- Job: the load-bearing top of a driverless 60 t carrier. Loads are set straight on it, at up to 0.2 MPa.
- Datum: its middle, x lengthwise, y across.
- Below it stand four lengthwise webs, 20 mm thick, centred at y = ±297.5 and ±892.5.
- Side walls close it at y = ±1,088. Equipment bays with their own covers begin at x = ±1,790.
- At x = ±1,170, y = ±595, eight M16 cap screws on a 152 mm circle (heads 24 mm) must be reached from above.
- At each of these four places a steel seat, 50 mm thick and 830 x 575 mm over all, is welded against the plate's underside. The screws' heads are sunk in it, and a cap 198 mm across and 20 mm thick is screwed down on it, flush with the deck.
- Battery poles lie about 190 mm below its face, out to x = ±423, y = ±190. Fitters link them from above.
- People walk on it and handle its edges. Indoors, with splashing water.
- 20 a year.

The plate has to span 575 mm between web faces under 0.2 MPa. As a strip continuous over the webs it sees 0.2 x 575² / 12 = 5,500 N mm per mm of width. In 20 mm plate that is 83 MPa, or up to 124 beside the middle opening.

It is one piece, 3,580 x 2,176 mm, filling the space between walls and bays. Laser cutting makes the outline and all openings without tooling, which suits 20 a year.

Four 200 mm holes give access to the screws. Their heads reach 176 mm across, so 12 mm stays free all round for the socket. The middle opening is 1,040 x 500 mm with 15 mm corners. It leaves 97 mm beyond the outer poles lengthwise and 60 mm sideways for a hand, a spanner and a cover's 30 mm ledge, and its long edges stay 37.5 mm inside the webs. The upper edges are broken by 0.4 mm for hands and paint.

People walk on the upper face, and under plain paint it would be slippery when wet. So its top coat has aluminium oxide grit in it, of up to 0.5 mm, and the drawing calls for that. The coat goes on after welding. The edges and holes are masked from the grit, for hands and because the caps have only 1 mm free all round. Loads set straight on the plate wear the grit down, so the coat is renewed where it has gone smooth. The caps and the covers of opening and bays are walked on too, and the same coat is asked of their designers.

CAD program (build123d, mm):

```python
"""Deck."""

from build123d import *

WIDTH = 2200
UNIT_X, UNIT_Y = 1170, 595  # the steering axes
BAY_X = 1790
DECK_T = 20  # without paint; the upper face's top coat has grit in it, against slipping
SIDE_T = 12
INSIDE_Y = WIDTH / 2 - SIDE_T
EDGE_BREAK = 0.4  # ground off the cut edges that a hand meets, before welding and painting
OPENING = (1040, 500)
OPENING_R = 15
CAP_D = 200  # holes over the M16 screws, closed by flush caps

with BuildPart() as deck:
    with BuildSketch():
        Rectangle(2 * BAY_X, 2 * INSIDE_Y)
        with GridLocations(2 * UNIT_X, 2 * UNIT_Y, 2, 2):
            Circle(CAP_D / 2, mode=Mode.SUBTRACT)
        RectangleRounded(*OPENING, OPENING_R, mode=Mode.SUBTRACT)
    extrude(amount=DECK_T)
    chamfer(deck.edges().group_by(Axis.Z)[-1], EDGE_BREAK)

result = deck.part
```
